Small servos move the lids, the eyes' tilt and the jaw of an animatronic head, each through one push-pull link. All three use the same piece, so we need 9 a year.

The pins at its ends are 45 mm apart. They are the shoulders of M2 screws: 2.5 mm across and 3 mm long, with a 4.5 mm head. The link must turn freely on them once the screws are tight. Any slack shows as a twitch in the face.

The servo gives 0.18 N m at stall on a 14 mm arm. The arm starts square to the link, but with the lids shut the two are only 11° off one line, and the link is pushing. Keep the link under 5.6 mm wide: on the lids it turns beside a bar whose edge lies 2.8 mm from the pin's axis. It should run dry and quietly.

At stall the link carries 0.18 ÷ 0.014 = 13 N, pushing or pulling, while the arm is square to it. If the lids jam when they are all but shut, it is pushed with 13 ÷ sin 11° = 68 N. Sintered nylon is strong enough and runs quietly on steel without oil, but it bends easily, so the link is thicker between its pins.

It is a bar with round ends, 5 mm wide. The ends are 2.5 mm thick. Beside a hole that leaves (5 − 2.55) × 2.5 = 6.1 mm², or 11 MPa at 68 N. In compression, with a modulus of about 1,700 MPa, a bar 2.5 mm thick throughout would buckle near 54 N, so the lids' servo could buckle it. A width of 5.8 mm would raise that only to 63 N, and the round end would cut 0.07 mm into the lids' bar; 5 mm clears it by 0.3 mm.

So the link is 4 mm thick from 3 mm inside one pin to 3 mm inside the other, which leaves 0.75 mm round the screw heads. It then buckles near 220 N, three times the load. The extra 1.5 mm is on the face under the heads, because the other face runs against the servo's arm and the lever. That puts the middle 0.75 mm to one side of the push: at 68 N it bows by about 0.4 mm, and the stress there stays under 10 MPa.

The thickness of the ends follows from the screw: 2.5 mm on a 3 mm shoulder leaves 0.5 mm sideways, so a tight screw never pinches the link.

Slack along the link matters more. The holes are reamed in a jig to 2.55 mm, which gives 0.05 mm of play at each pin, 0.1 mm along the link, and fixes the 45 mm spacing. Holes straight from the printer would not hold that. A small lead-in on one face helps the screw enter.

The model, in build123d:

```python
"""Face link."""

from collections import namedtuple
from build123d import *

SINK_D = 11.4
HOOK_SINK = 8
LEAD_IN = 0.3  # the chamfer at a reamed hole
RUNNING_FIT = 0.05
FACE_LINK = 45
LINK_W = 5
FACE_LINK_T = 2.5
FACE_LINK_MIDDLE = (4, 3)  # its thickness, against buckling, and how far inside each pin it starts
PIVOT_SCREW = (2.5, 3, 3)
Z = Vector(0, 0, 1)
PITCH = {2: 0.4, 3: 0.5, 4: 0.7, 5: 0.8, 6: 1.0}  # ISO metric coarse
CUT = Mode.SUBTRACT
Bore = namedtuple("Bore", "at along d depth kind through", defaults=("drill", False))  # kind: drill, sink, eye, tap, ream, or lead for a second lead-in


def aim(at, z, x=None):
    """A place at a point, with its z axis and, if it matters, its x axis."""
    return Plane(origin=at, x_dir=x, z_dir=z).location


def rounds(points, along, d, length, mode=Mode.ADD):
    """Bosses or holes that start at the points."""
    with Locations(*[aim(p, along) for p in points]):
        Cylinder(d / 2, length, align=(Align.CENTER, Align.CENTER, Align.MIN), mode=mode)


def countersink(hole):
    """The diameter of a hole's countersink or lead-in."""
    return {"sink": SINK_D, "eye": HOOK_SINK, **dict.fromkeys(("ream", "lead"), round(hole.d + 2 * LEAD_IN, 1))}.get(hole.kind, 0)


def bore(table):
    """Drilled, countersunk, reamed and tapped holes; a blind thread is drilled three pitches deeper."""
    for hole in table:
        rounds([hole.at], hole.along, hole.d, hole.depth, CUT)
        if r := countersink(hole) / 2:
            with Locations(aim(hole.at, hole.along)):
                Cone(r, 0, r, align=(Align.CENTER, Align.CENTER, Align.MIN), mode=CUT)
        if not hole.through:
            core, depth = (hole.d - PITCH[hole.d], hole.depth + 3 * PITCH[hole.d]) if hole.kind == "tap" else (hole.d, hole.depth)
            rounds([hole.at], hole.along, core, depth, CUT)
            with Locations(aim(Vector(hole.at) + hole.along * depth, hole.along)):
                Cone(core / 2, 0, 0.3 * core, align=(Align.CENTER, Align.CENTER, Align.MIN), mode=CUT)


def link_holes(long, count):
    """It swings on the shoulders of pivot screws, evenly spaced."""
    return [Bore((long * k / (count - 1) - long / 2, 0, FACE_LINK_T), -Z, PIVOT_SCREW[0] + RUNNING_FIT, FACE_LINK_T, "ream", True) for k in range(count)]


FACE_LINK_HOLES = link_holes(FACE_LINK, 2)
long = FACE_LINK
holes = FACE_LINK_HOLES
thick, inset = FACE_LINK_MIDDLE

with BuildPart() as link:
    with BuildSketch():
        SlotCenterToCenter(long, LINK_W)
    extrude(amount=FACE_LINK_T)
    with BuildSketch():
        Rectangle(long - 2 * inset, LINK_W)
    extrude(amount=thick)  # it grows on the side of the screw heads
    bore(holes)

result = link.part
```
